An arm's yoke is screwed to a metal shaft flange through two plastic spacers. Four of these parts per arm carry the screws and the torque past the plastic.

- They stand on a 46 mm circle. Yoke and flange have 7.0 mm holes for them; the spacers have 7.2 mm holes.
- From the yoke's seat face to the floor of the flange's seat, which is 1.5 mm deep: 38.0 mm. Four machined lengths make this up, each good to 0.02 mm.
- The yoke's seat lies 1.5 mm below its top and is reached through a 10.3 mm hole.
- An M4 × 45 screw goes down through the part into the flange's thread.
- When the screws are tight, yoke and spacers must be squeezed, never loose.
- Load: 13 N m about the circle's centre.
- 80 a year, in damp air.

Each sleeve takes 13 / (4 × 0.023) = 141 N sideways. Even if the plastic gave no help over the 30 mm between flange and yoke, a 7 mm tube with a 4.2 mm bore would see about 145 MPa in bending. Stainless 303 bears that, does not rust and turns cleanly. It comes off the bar in one piece with its head.

The head is 10 mm across and 1.5 mm thick, so it passes the 10.3 mm way in and ends flush with the yoke's top. The shank is 6.97 mm, a sliding fit in yoke and flange.

The length matters most. From under its head the sleeve measures 37.85 mm, 0.15 mm less than the stack. Five lengths, each off by 0.02 mm the wrong way, use up 0.1 mm, so the screws always pull the heads down on the yoke and squeeze the plastic.

CAD program (OpenSCAD, mm):

```openscad
// Yoke sleeve. z = 0 is the top of its head, 1.5 above the yoke's seat face; the shank points to -z.

$fn = 96;

SLIP = 0.03;
TORSO_W = 300;
TORSO_Y = TORSO_W / 2;
DISC_T = 28;
DISC_FACE = TORSO_Y + DISC_T;
HUB_T = 18;
COLLAR_T = 20;
HUB_AT = DISC_FACE + 1;
YOKE_AT = HUB_AT + HUB_T + COLLAR_T;
FLANGE_T = 8;
// four steel sleeves take the yoke's screws and its torque past the plastics
SLEEVE_D = 7;
SLEEVE_HEAD = [10, 1.5];  // diameter, height
SLEEVE_SEAT = 1.5;
SLEEVE_BORE = 4.2;
SLEEVE_EDGE = 0.2;  // chamfer
// the sleeve is so much shorter than the stack: the screws pull it home and squeeze the yoke
// and the two spacers, hub and collar; the five lengths are machined to 0.02 each way
SLEEVE_CRUSH = 0.15;
YOKE_BASE = 8;

SLEEVE_L = YOKE_AT + YOKE_BASE - (HUB_AT + FLANGE_T - SLEEVE_SEAT) - SLEEVE_CRUSH;

module sleeve() {
    shank = (SLEEVE_D - SLIP) / 2;
    head = SLEEVE_HEAD[0] / 2;
    seat = -SLEEVE_HEAD[1];
    bore = SLEEVE_BORE / 2;
    e = SLEEVE_EDGE;

    rotate_extrude()
        polygon([
            // shank
            [shank - e, -SLEEVE_L],
            [shank, -SLEEVE_L + e],
            [shank, seat],
            // head
            [head - e, seat],
            [head, seat + e],
            [head, -e],
            [head - e, 0],
            // bore
            [bore + e, 0],
            [bore, -e],
            [bore, -SLEEVE_L + e],
            [bore + e, -SLEEVE_L]
        ]);
}

sleeve();
```
